Opponents' weapons, with hits of up to 5.4 kN for a millisecond, must be kept off the middle of the foam tyre of a small combat robot that drives either way up. Measured from the weapon's axis at the robot's middle (x rearward, y outward, z up), the tyre is 88.9 mm across, centred at x = 112.5, and runs from y = 95 to 114; its hub ends at y = 116.3. The frame's side is flat at y = 92.5 and takes an M5 screw at x = 56.5, z = 0. Its rear face, at x = 166, has a recess 16.4 mm high from y = 69.8 outward, with a floor at x = 162.5 and an M4 thread at y = 77, z = 0; a 7 mm chamfer joins side and rear. A side cover ends at x = 47.8. Floor and lid lie beyond z = ±25 and jut out past the side in front: to y = 96.9 at x = 48, running back to y = 92.5 at x = 54.5. The guard may reach y = 140 and, clear of these, z = ±30. Left and right together, four are needed a year, and it must come off quickly for a tyre change.

It will be hit and replaced, so it is printed PA12 held by just two screws. The shape is the same above and below its middle plane, so one piece turned over fits the other side, and one spare serves both.

The well is 93 mm long, which leaves 2 mm before and behind the tyre. The guard's inner face at y = 118.5 mm clears the hub by 2.2 mm. Its height of ±24.8 mm leaves the tyre standing proud above and below, so the wheel still drives when the robot is flipped. It also leaves the nose 0.2 mm above and below in the 50 mm between floor and lid; at a full 50 mm, a print that comes out slightly large would jam there.

Outside, a sloping nose and facets along both edges turn blows aside. The plate beside the tyre is solid and 21 mm thick; nose and rear wall are hollowed, to save mass.

The plate has to stop a full hit square on its middle, and a light one can't. A 3 mm plate between 4 mm rails has a section modulus of 92 mm³, and PA12 bears about 48 MPa, so even with both ends held fast it yields at 8 × 48 × 92 / 93 = 380 N, a fourteenth of 5.4 kN. So the plate is solid from y = 118.5 out to y = 139.5 mm, which leaves 0.5 mm to the limit for a print that comes out large. That gives about 3,240 mm³ with the facets, and 5400 × 93 / 4 / 3240 = 39 MPa with the ends merely resting; it then bends 1.5 mm, short of the hub. It adds about 90 g a side to the light plate's guard, which must be saved elsewhere in the robot.

Each end passes on half the hit. The hollowed rear wall bears it at 2700 / 210 = 13 MPa, but lands on the frame's 45° chamfer, which also pushes it rearward against the M4 screw; whether that thread holds isn't shown yet, nor whether the foot does, which is only 4 mm thick and is bent by the same push.

In front the M5 head sits in a bore, with 11 mm of nylon under it. The bore opens on the sloping nose: at the screw's axis the head lies 13 mm deep, and its front edge 3 mm, where only something narrower than the 10.5 mm bore can strike it. At the rear a 16 mm high foot drops into the recess and takes a countersunk M4, so no screw head stands out there.

The part in CadQuery (millimetres):

```python
"""Wheel guard. As it lies on the right side; the origin is on the weapon's axis at the robot's middle, x rearward, y outward, z up."""

import cadquery as cq

HALF_H = 24.8  # 0.2 clear of floor and lid
REAR_X = 166
SIDE_Y = 92.5
CORNER = 7
PLAY = 0.2
WALL = 2.4
GUARD_X, GUARD_NOSE_Y, GUARD_FACE_X, GUARD_Y = 48, 97.7, 64, 139.5
GUARD_END_X, GUARD_IN_Y, WELL_L = 166.5, 118.5, 93  # the plate beside the tyre is solid from GUARD_IN_Y to GUARD_Y, to stop a full hit
FACET_DEPTH, FACET_H, FACET_L = 2.8, 12, 9
NOSE_FACET_L, NOSE_FACET_DEPTH = 31, 1
SKIN = 2  # round the hollows of the guard's nose and rear wall
GUARD_SCREW_X, GUARD_SEAT_Y, GUARD_BORE = 56.5, 103.5, 10.5
FOOT_X, FOOT_Y, FOOT_H, FOOT_SCREW_Y, SUNK_HEAD_D = 162.5, 70, 16, 77, 8.96  # the guard's rear fixing
WHEEL_X = 112.5
WHEEL_Y = 95
CLEAR = {2.5: 2.9, 3: 3.4, 4: 4.5, 5: 5.5}


def block(x0, x1, y0, y1, z0, z1):
    """A box between its limits."""
    return cq.Workplane("XY", origin=(x0, y0, z0)).box(x1 - x0, y1 - y0, z1 - z0, centered=False)


def both_ends(*corners):
    """The corners, followed by their mirror images across y = 0."""
    return [*corners, *[(x, -y) for x, y in corners[::-1]]]


well_x0, well_x1, facet_y = WHEEL_X - WELL_L / 2, WHEEL_X + WELL_L / 2, GUARD_Y - FACET_DEPTH
nose_facet = [(GUARD_FACE_X + NOSE_FACET_L, GUARD_Y), (GUARD_FACE_X, GUARD_Y - NOSE_FACET_DEPTH)]
guard = (
    cq.Workplane("XY")
    .polyline([
        (GUARD_X, SIDE_Y), (well_x0, SIDE_Y), (well_x0, GUARD_IN_Y), (well_x1, GUARD_IN_Y), (well_x1, SIDE_Y + PLAY),
        (REAR_X + PLAY, SIDE_Y - CORNER), (GUARD_END_X, SIDE_Y - CORNER), (GUARD_END_X, facet_y),
        (GUARD_END_X - FACET_L, GUARD_Y), *nose_facet, (GUARD_X, GUARD_NOSE_Y),
    ])
    .close()
    .extrude(HALF_H, both=True)
)

# the foot that the rear screw holds
guard = guard.union(block(FOOT_X, GUARD_END_X, FOOT_Y, SIDE_Y, -FOOT_H / 2, FOOT_H / 2))

# facets along the upper and lower edge
facets = (
    cq.Workplane("YZ")
    .polyline(both_ends((GUARD_Y + 1, HALF_H), (facet_y, HALF_H), (GUARD_Y, HALF_H - FACET_H)))
    .close()
    .extrude(GUARD_END_X)
)
guard = guard.cut(facets)

# hollows in the rear wall
for z0, z1 in ((FOOT_H / 2 + 1, HALF_H - SKIN), (SKIN - HALF_H, -FOOT_H / 2 - 1)):
    guard = guard.cut(block(well_x1 + SKIN, GUARD_END_X - SKIN, SIDE_Y - CORNER, GUARD_IN_Y, z0, z1))
guard = guard.cut(block(well_x1 + SKIN, GUARD_END_X - SKIN, WHEEL_Y + WALL, GUARD_IN_Y, -FOOT_H, FOOT_H))

for z in (GUARD_BORE / 2 + SKIN, SKIN - HALF_H):  # hollows in the nose
    hollow = (
        cq.Workplane("XY", origin=(0, 0, z))
        .polyline([
            (GUARD_X + WALL, SIDE_Y), (well_x0 - SKIN, SIDE_Y),
            (well_x0 - SKIN, GUARD_IN_Y + 2), (GUARD_X + WALL, GUARD_NOSE_Y - 1),
        ])
        .close()
        .extrude(HALF_H - 2 * SKIN - GUARD_BORE / 2)
    )
    guard = guard.cut(hollow)

guard = (
    guard.copyWorkplane(cq.Workplane("ZX", origin=(0, GUARD_Y, 0)))
    .pushPoints([(0, GUARD_SCREW_X)])
    .cboreHole(CLEAR[5], GUARD_BORE, GUARD_Y - GUARD_SEAT_Y)
)
guard = (
    guard.copyWorkplane(cq.Workplane("YZ", origin=(GUARD_END_X, 0, 0)))
    .pushPoints([(FOOT_SCREW_Y, 0)])
    .cskHole(CLEAR[4], SUNK_HEAD_D, 90, depth=5)
)

result = guard
```
